- Lower half of a folding quadcopter arm that houses a motor and carries a rotor. Datum: pivot axis x = 0, motor axis z = 0, arm along +x.
- Upper half: meets it at z = 0; barrel 19 across at the pivot, pod 21 across at x 73.5. Its 3.2 mm screw bosses end at (13, 0, 0.5) and (-5.8, 0, 0.7), and it has pilots at (63.2, ±6.3, 0), all for 1.4 x 4 screws from below.
- Motor: 8.5 across, x 43 to 63, must not turn or slide; its 5.3 mm pinion reaches x 68. It sheds about 1 W; the rotor blows air in from above.
- Rotor shaft: vertical at x 73.5, 2 mm, in two bronze bushes 4 across and 2 long, undersides at z -3.35 and 1.25. The shaft's head, 3.6 x 0.7, turns below them. The gear's hub turns above z 3.35; its web, beyond radius 3.8, above z 2.9; its teeth, beyond radius 7.8, above z 1.95.
- A detent spring, 2.8 outside and 1.8 inside, pushes down with 12 N at x 7, z 0.
- Hand load: 15 N down, 10 beyond the rotor axis.
- Yearly need: 200,000.

Two things need accuracy here, the motor's axis and the rotor's, because gear teeth mesh between them. I put both in this one shell, so the mould sets their distance. ABS holds size well in moulding and takes the bushes as a press fit.

A tower, 6.8 mm across at its top, carries the bushes in 3.98 mm bores, 0.02 tight. Together they span 6.6 mm of shaft. A 4.8 mm recess below leaves the shaft's head free.

The motor lies in ribs bored 8.42 mm, so the screws clamp the 8.5 mm can. Under it the 1.1 mm wall swells into a hump of 5.45 mm radius, with six openings 2 mm wide that let the cooling air out.

The spring stands on a small boss, and a pip 1.2 mm high centres it. Screws at x 13 and -5.8 stand on either side of it, so its 12 N can't prise the seam open. Everything draws along z.

The part in build123d (millimetres):

```python
"""Front arm lower.

The functions also serve the upper half and the rear arm. The journal, its passage, the spars, the plunger's tube and the pod's ramp belong to those and aren't built here.
The ear is the body's bearing for the journal, and the disc holds the journal in it.
"""

import math
from types import SimpleNamespace
from build123d import *

BARREL_D = 19
DRAFT = 0.6  # ribs, bosses and bores
CLEAR_D = 1.6
SINK_D = 3.0
BOSS_D = 3.2
POST_D = 5.2
SOCKET_H = 0.8
EAR_FLOOR = 2.8
BARREL_FLOOR = 2.2
JOURNAL_D, PIVOT_PLAY = 10.4, 0.1
JOURNAL_H = EAR_FLOOR + 2 * PIVOT_PLAY
PASSAGE_W, PASSAGE_L, DOG_H = 3, 4.6, 2.5  # a motor's plug passes through journal and disc
DISC_SCREW = SimpleNamespace(d=1.7, length=10, head=3.2, high=1.41, pilot=1.25, clear=1.9, boss=3.6, x=3.4)
DISC_T = 2
DETENT_X = 7
PLUNGER_D = 2.2
COLLAR_D = 2.8
PLUNGER_PLAY = 0.2
LIP_T = 1.2
TUBE_L = 6.6
POCKET_L = 8.5
POCKET_D, PIP_D, PIP_H = COLLAR_D + PLUNGER_PLAY, 1.6, 1.2
ARM_WALL, ARM_DRAFT = 1.1, 3
ARM_TOP, ARM_CROWN, ARM_EDGE_R = 5.45, 0.7, 3
ROOT_HALF, WAIST_HALF, POD_HALF = 8.1, 7.5, 9.9
FRONT = SimpleNamespace(length=73.5, angle=25, fold=110, z=-13.6, side=1, root_low=-1.6, root_high=8.5, low=1.45, mid_low=2.4, high=4.8, joint=0.5, spar=0.15, taper=6, ramp=0,
                        screw=13, back=-5.8, back_joint=0.7, tie=1)
POD_SCREW_X, POD_SCREW_Y, ARM_SEAT, BACK_PAD_D = 10.3, 6.3, 1.1, 4.8
SPAR_Y, SPAR_T, SPAR_FULL_X = 5, 2, 18  # two ribs in the shell with the journal; they pass the parting by spar and run out at taper degrees
POD_D, POD_LOW, POD_HIGH, POD_BORE = 21, -4.2, 5.55, 19
RAMP_BACK, RAMP_R = 3, 10.6  # a rear pod slopes up under its tip, and so rides over the front ear when it is folded
HUMP_R, HUMP_FROM = 5.45, 36  # under the motor; from the rotor
OUTLETS, OUTLET_W, OUTLET_ROW = ((13.8, 26.2), (28.5, 30.3)), 2, 4.1  # the downwash leaves under the motor; from the rotor
MOTOR_D = 8.5
MOTOR_L = 20
MOTOR_FACE, CRADLE_X, CRADLE_D, GATE_D = 10.5, 27.6, 8.42, 5.8  # from the rotor; the shells' screws clamp the can in its cradles
BUSH_D, BUSH_L, BUSH_LOW, BUSH_HIGH, BUSH_TIGHT = 4, 2, -3.35, 1.25, 0.02
TOWER_D, TOWER_TOP, RECESS_D, RECESS_Z = 6.8, 3.2, 4.8, -3.3


def tan(degrees):
    return math.tan(math.radians(degrees))


def peg(d, tip, root, places=((0, 0),), mode=Mode.ADD, draft=DRAFT):
    """Round bosses or cored holes, d across at the level tip and growing with their draft toward the level root."""
    wide = d / 2 + abs(tip - root) * tan(draft)
    with Locations(*[(x, y, (tip + root) / 2) for x, y in places]):
        if draft:
            Cone(*((wide, d / 2) if tip > root else (d / 2, wide)), abs(tip - root), mode=mode)
        else:
            Cylinder(d / 2, abs(tip - root), mode=mode)


def hole(d, z0, z1, places=((0, 0),)):
    peg(d, z0, z1, places, Mode.SUBTRACT, 0)


def drafted(outline, root, tip, draft=DRAFT):
    """The outline at the level root, narrowing toward the level tip."""
    prisms = [Solid.extrude_taper(face if face.normal_at().Z > 0 else -face, (0, 0, abs(tip - root)), draft) for face in outline.faces()]
    return Part([(p if (p.center().Z > 0) == (tip > root) else p.mirror(Plane.XY)).translate((0, 0, root)) for p in prisms])


def rib(x0, x1, y0, y1, root, tip, mode=Mode.ADD, draft=DRAFT):
    with BuildSketch(mode=Mode.PRIVATE) as plan:
        with Locations(((x0 + x1) / 2, (y0 + y1) / 2)):
            Rectangle(abs(x1 - x0), abs(y1 - y0))
    add(drafted(plan.sketch, root, tip, draft), mode=mode)


def block(x0, x1, y0, y1, z0, z1, mode=Mode.ADD):
    with Locations(((x0 + x1) / 2, (y0 + y1) / 2, (z0 + z1) / 2)):
        Box(abs(x1 - x0), abs(y1 - y0), abs(z1 - z0), mode=mode)


def turned(points, axis=Axis.Z):
    """A solid of revolution from its half section, (r, z) about z or (x, r) about x."""
    with BuildPart() as solid:
        with BuildSketch(Plane.XZ):
            with BuildLine():
                Polyline(*points, close=True)
            make_face()
        revolve(axis=axis)
    return solid.part


def arm_section(x, half, height, edge_r, crowned):
    """Half a section at x, running 1 past the parting."""
    lean = tan(ARM_DRAFT)
    shoulder = (half - (height - crowned) * lean, height - crowned)
    with BuildSketch(Plane.YZ.offset(x)) as section:
        with BuildLine():
            Polyline((-shoulder[0], shoulder[1]), (-half - lean, -1), (half + lean, -1), shoulder)
            ThreePointArc(shoulder, (0, height), (-shoulder[0], shoulder[1]))
        make_face()
        fillet(section.vertices().group_by(Axis.Y)[-1], edge_r)
    return section.sketch


def arm_beam(arm, side, inset):
    """The arm between its barrel and its pod, above (1) or below (-1) the parting."""
    sections = []
    for k in range(9):
        x = 2 + (arm.length - 3) * k / 8
        run, flare = min(x / (arm.length - HUMP_FROM), 1), max(1 - (arm.length - 1 - x) / 30, 0)
        ease = run * (2 - run)
        half = ROOT_HALF + (WAIST_HALF - ROOT_HALF) * ease + (POD_HALF - WAIST_HALF) * flare**1.3
        if side > 0:
            row = arm.high + (ARM_TOP - arm.high) * ease, ARM_EDGE_R, ARM_CROWN
        else:
            row = arm.low + (arm.mid_low - arm.low) * run + (-POD_LOW - 0.15 - arm.mid_low) * flare**1.3, 1.3, 0.08
        sections.append(arm_section(x, half - inset, row[0] - inset, row[1] - inset, row[2] * (1 - inset / 8)))
    with BuildPart() as beam:
        loft(sections)
    return beam.part if side > 0 else beam.part.mirror(Plane.XY)


def pod_ramp(arm, inset):
    """What is taken off under a pod's tip."""
    foot, reach = POD_LOW + inset, POD_D / 2
    with BuildPart() as ramp:
        add(turned([(RAMP_R - 2, foot - 2 * arm.ramp), (RAMP_R + reach, foot + reach * arm.ramp), (RAMP_R + reach, foot - 2 * arm.ramp)]))
        split(bisect_by=Plane.YZ)
    return ramp.part.translate((arm.length - RAMP_BACK, 0, 0))


def arm_form(arm, side, inset):
    """Barrel, beam and pod of one shell, made smaller by inset; the room inside (inset = wall) ends at the motor's seat."""
    length, room = arm.length, inset == ARM_WALL
    end = abs(arm.root_high if side > 0 else arm.root_low) - inset
    with BuildPart() as form:
        add(arm_beam(arm, side, inset))
        if side < 0:
            r, back = HUMP_R - inset, length - MOTOR_FACE - MOTOR_L - 2.6
            add(turned([(length - HUMP_FROM + inset / 2, 0), (length - HUMP_FROM + inset / 2, r - 3.4), (back + inset / 2, r), (length - MOTOR_FACE + 0.2, r), (length - 5, r - 1.4), (length - 5, 0)], Axis.X))
        if room:
            block(length - MOTOR_FACE, length + 20, -20, 20, -20, 20, Mode.SUBTRACT)
        peg(BARREL_D - 2 * (inset + end * tan(1)), side * end, -side, draft=1)
        if not room:
            top = POD_HIGH if side > 0 else POD_LOW + inset
            peg(POD_D - 2 * (inset + abs(top) * tan(1)), top, -side, [(length, 0)], draft=1)
            if side < 0 and arm.ramp:
                add(pod_ramp(arm, inset), mode=Mode.SUBTRACT)
        if not inset:
            rims = [e for e in form.edges().filter_by(GeomType.CIRCLE) if side > 0 and abs(e.arc_center.Z - end) < 0.01 and e.arc_center.X < 1]
            if rims:
                chamfer(rims, 0.4)
        split(bisect_by=Plane.XY.offset(-0.5 * side * bool(inset)), keep=Keep.TOP if side > 0 else Keep.BOTTOM)
    return form.part


def arm_screws(arm):
    return [(arm.length - POD_SCREW_X, s * POD_SCREW_Y) for s in (-1, 1)]


def arm_joints(arm):
    """Every screw of an arm, with the level at which it draws the shells together."""
    return [(arm.screw, 0, arm.joint), *[(x, y, 0) for x, y in arm_screws(arm)], (arm.back, 0, arm.back_joint)]


def along_x(d, x0, x1, mode=Mode.SUBTRACT):
    with Locations(Location(((x0 + x1) / 2, 0, 0), (0, 90, 0))):
        Cylinder(d / 2, abs(x1 - x0), mode=mode)


def barrel_face(arm):
    """The level at which an arm meets its ear."""
    return arm.root_high if arm.side > 0 else arm.root_low


def spars(arm):
    """They lead the arm's bending from the motor's cradle into the barrel's floor."""
    side, tip, end = arm.side, -arm.side * arm.spar, arm.length - MOTOR_FACE - MOTOR_L - 0.6
    with BuildPart() as ribs:
        for y in (-SPAR_Y, SPAR_Y):
            rib(-DISC_SCREW.x, end, y - SPAR_T / 2, y + SPAR_T / 2, side * 10, tip, draft=0.5)
        with BuildSketch(Plane.XZ):
            with BuildLine():
                Polyline(*[(x, tip + side * (x - SPAR_FULL_X) * tan(arm.taper)) for x in (0, end + 1)], (end + 1, -side * 8), close=True)
            make_face()
        extrude(amount=10, both=True, mode=Mode.SUBTRACT)
        peg(POCKET_D + 2, barrel_face(arm) - side * TUBE_L, side * 10, [(DETENT_X, 0)])  # the plunger's tube
        add(arm_form(arm, side, ARM_WALL / 2) + Box(2 * end + 2, 2 * SPAR_Y + 3, 2 * arm.spar + 1, mode=Mode.PRIVATE), mode=Mode.INTERSECT)
    return ribs.part


def passage(grow):
    with BuildSketch() as slot:
        SlotOverall(PASSAGE_L + grow, PASSAGE_W + grow, rotation=90)
    return slot.sketch


DISC_SCREWS = [(s * DISC_SCREW.x, 0) for s in (-1, 1)]
DISC_BOSS_L = DISC_SCREW.length - DISC_T - JOURNAL_H + 0.2  # under the barrel's face


def arm_shell(arm, side):
    """What the upper and lower shells share: the hollow form, the motor's cradles and either the journal or the detent spring's seat."""
    length, deep, root, detent = arm.length, side * 7, barrel_face(arm), [(DETENT_X, 0)]
    face, back = length - MOTOR_FACE, length - MOTOR_FACE - MOTOR_L
    with BuildPart() as inside:
        rib(back - 1.15, back, -12, 12, deep, 0)
        rib(length - CRADLE_X - 0.65, length - CRADLE_X + 0.65, -12, 12, deep, 0)
        rib(face - 2, face + 0.5, -12, 12, deep, 0)
        along_x(CRADLE_D, back, face + 1)
        along_x(5.4, back - 2, back + 1)
        if side > 0:
            peg(BOSS_D, max(arm.joint, 0), deep, [(arm.screw, 0)])
            peg(BOSS_D, arm.back_joint, deep, [(arm.back, 0)])
            rib(-BARREL_D / 2, arm.back, -arm.tie / 2, arm.tie / 2, deep, arm.back_joint)
        else:
            peg(POST_D + 0.1, 0, deep, [(arm.screw, 0), (arm.back, 0)])
            rib(-BARREL_D / 2, arm.back, -BACK_PAD_D / 2, BACK_PAD_D / 2, deep, 0)
        if side != arm.side:
            peg(POCKET_D + 1, root + side * POCKET_L, deep, detent)
        add(arm_form(arm, side, ARM_WALL / 2), mode=Mode.INTERSECT)
    with BuildPart() as shell:
        add(arm_form(arm, side, 0))
        add(arm_form(arm, side, ARM_WALL), mode=Mode.SUBTRACT)
        add(inside.part)
        rib(back - 0.3, face + 0.3, -MOTOR_D / 2 - 0.3, MOTOR_D / 2 + 0.3, -side * 0.1, side * 1.1, Mode.SUBTRACT, 25)  # lead-in for the can
        if side == arm.side:
            r, end, boss = JOURNAL_D / 2, root + side * JOURNAL_H, root - side * DISC_BOSS_L
            add(turned([(0, root), (r, root), (r, end - side * 0.3), (r - 0.3, end), (0, end)]))
            peg(BARREL_D - ARM_WALL, root - side * BARREL_FLOOR, root - side * ARM_WALL / 2, draft=0)
            peg(DISC_SCREW.boss, boss, root - side * ARM_WALL, DISC_SCREWS)
            add(spars(arm))
            add(drafted(passage(0.1), end, root - side * (BARREL_FLOOR + 0.1)), mode=Mode.SUBTRACT)
            rib(-PASSAGE_W / 2 - 0.1, PASSAGE_W / 2 + 0.1, -r - 1, r + 1, end + side * 0.1, end - side * (DOG_H + 0.1), Mode.SUBTRACT)
            peg(DISC_SCREW.pilot, boss - side * 0.1, end + side * 0.1, DISC_SCREWS, Mode.SUBTRACT, 0.5)
            # the plunger is loaded from inside; the lip keeps it in
            peg(POCKET_D, root - side * LIP_T, root - side * (TUBE_L + 0.1), detent, Mode.SUBTRACT, 0.5)
            peg(POCKET_D, root - side * (TUBE_L - 0.4), root - side * (TUBE_L + 0.1), detent, Mode.SUBTRACT, 35)
            hole(PLUNGER_D + PLUNGER_PLAY, root + side * 0.1, root - side * (LIP_T + 0.1), detent)
        else:  # the spring's seat, with a pip that finds it
            seat = root + side * POCKET_L
            peg(POCKET_D, seat, seat - side * 2, detent, Mode.SUBTRACT, 5)
            peg(PIP_D - 0.6, seat - side * PIP_H, seat, detent, draft=14)
        # pod, and the gate through which the pinion enters it
        with BuildPart(mode=Mode.SUBTRACT):
            with Locations((length, 0, 0)):
                add(turned([(0, -side), (POD_BORE / 2 + 0.01, -side), *[(r, POD_HIGH + 0.1 if side > 0 else POD_LOW + ARM_WALL) for r in (POD_BORE / 2 - 0.06, 0)]]))
            if side < 0 and arm.ramp:
                add(pod_ramp(arm, ARM_WALL), mode=Mode.SUBTRACT)
        along_x(GATE_D, face - 1, length - POD_BORE / 2 + 1.5)
    return shell.part


arm = FRONT

root, rotor = [(arm.screw, 0)], [(arm.length, 0)]
with BuildPart() as lower:
    add(arm_shell(arm, -1))
    # bearing tower over the recess for the shaft's head
    peg(TOWER_D, TOWER_TOP, POD_LOW + 0.5, rotor)
    peg(RECESS_D, RECESS_Z, POD_LOW - 2, rotor, Mode.SUBTRACT, 2)
    r = (BUSH_D - BUSH_TIGHT) / 2  # each bush is also shut in between its shoulder and the gear or the head
    with Locations(*rotor):
        add(turned([(0, RECESS_Z), (r + 0.2, RECESS_Z), (r, RECESS_Z + 0.2), (r, BUSH_LOW + BUSH_L), (r - 0.6, BUSH_LOW + BUSH_L), (r - 0.6, BUSH_HIGH), (r, BUSH_HIGH),
                    (r, TOWER_TOP - 0.2), (r + 0.2, TOWER_TOP), (0, TOWER_TOP)]), mode=Mode.SUBTRACT)
    with BuildSketch():  # air outlets
        for near, far in OUTLETS:
            with Locations((arm.length - (near + far) / 2, 0)):
                with GridLocations(1, OUTLET_ROW, 1, 3):
                    RectangleRounded(far - near, OUTLET_W, 0.6)
    extrude(amount=-HUMP_R - 1, mode=Mode.SUBTRACT)
    # screw seats
    if arm.joint > 0:
        peg(POST_D + 0.1, arm.joint + SOCKET_H, -0.1, root, draft=0)
    if arm.back_joint > 0:
        peg(BACK_PAD_D, arm.back_joint, -0.1, [(arm.back, 0)], draft=0)
    hole(BOSS_D + 0.1, arm.joint, 3, root)
    for x, y, level in arm_joints(arm):
        peg(SINK_D, level - ARM_SEAT, -7, [(x, y)], Mode.SUBTRACT)
        hole(CLEAR_D, level - 2, level + 0.5, [(x, y)])

result = lower.part
```
